A long sheet-metal cover is lowered on to a machine's steel bed. At each front corner it needs a support that also takes a fixing screw. The cover's front wall is 1.5 mm thick and ends 34 mm above the bed. An M4 × 6 screw passes through a slot in that wall, 60 mm above the bed.

The cover weighs about 9 kg; allow 45 N on each support. It must stay in place before any screw is fitted, and one person lowering it should not have to aim closely. Its rear wall comes down behind a guard on the bed, which lets the cover slide 1 mm forward at most. Apart from the screw's head, nothing may stand out in front of the cover. Behind the wall's inner face there is 28.5 mm of room before the drive unit. The supports are fixed to the bed for good. Two per machine, 100 a year.

One stepped profile can support, locate and hold the screw. I laser-cut it from 10 mm S235 plate and weld it upright on the bed.

The lower 34 mm stands 1.5 mm further forward than the rest. The wall sits on this step, flush with the lug's front. At 45 N the pressure is 45/(1.5 × 10) = 3 MPa. Above the step the lug rises to 76 mm behind the wall, so the cover cannot slide back. Forward, the guard at the rear stops it after 1 mm. That leaves 0.5 mm of the wall on the step, at 45/(0.5 × 10) = 9 MPa, until the screw draws it back. Its top front edge slopes back 4 mm over 8 mm of height and guides the wall in.

The lug is 18 mm deep overall and stays 12 mm clear of the drive. The M4 thread is 8 deep and blind, tapped after welding. Powder coating follows with the bed.

CAD program (OpenSCAD, mm):

```openscad
// Cover lug.

$fn = 96;
eps = 0.01;

PITCH = 0.7;  // M4
BED_Z = 960;
BED_T = 6;
DECK_Z = BED_Z + BED_T;
COVER_T = 1.5;
COVER_Z = 1000;
COVER_SCREW_Z = 1026;
COVER_SCREW_D = 4;
COVER_SCREW_DEPTH = 8;

// the cover's front legs stand on their steps
COVER_LUG_W = 18;
COVER_LUG_H = 76;
COVER_LUG_T = 10;
COVER_LUG_LEAD = 4;

step = COVER_Z - DECK_Z;
back = COVER_LUG_W - COVER_T;

// A blind tapped hole along +y, with the tap drill three pitches deeper than the thread
module tapped_hole(d, depth, pitch) {
    rotate([-90, 0, 0])
        translate([0, 0, -eps]) {
            cylinder(d = d, h = depth + eps);
            cylinder(d = d - pitch, h = depth + 3 * pitch + eps);
        }
}

module profile() {
    polygon([
        [-COVER_T, 0],
        [back, 0],
        [back, COVER_LUG_H],
        [COVER_LUG_LEAD, COVER_LUG_H],
        [0, COVER_LUG_H - 2 * COVER_LUG_LEAD],
        [0, step],
        [-COVER_T, step]
    ]);
}

difference() {
    rotate([90, 0, 90])
        linear_extrude(height = COVER_LUG_T, center = true)
            profile();

    translate([0, 0, COVER_SCREW_Z - DECK_Z])
        tapped_hole(COVER_SCREW_D, COVER_SCREW_DEPTH, PITCH);
}
```
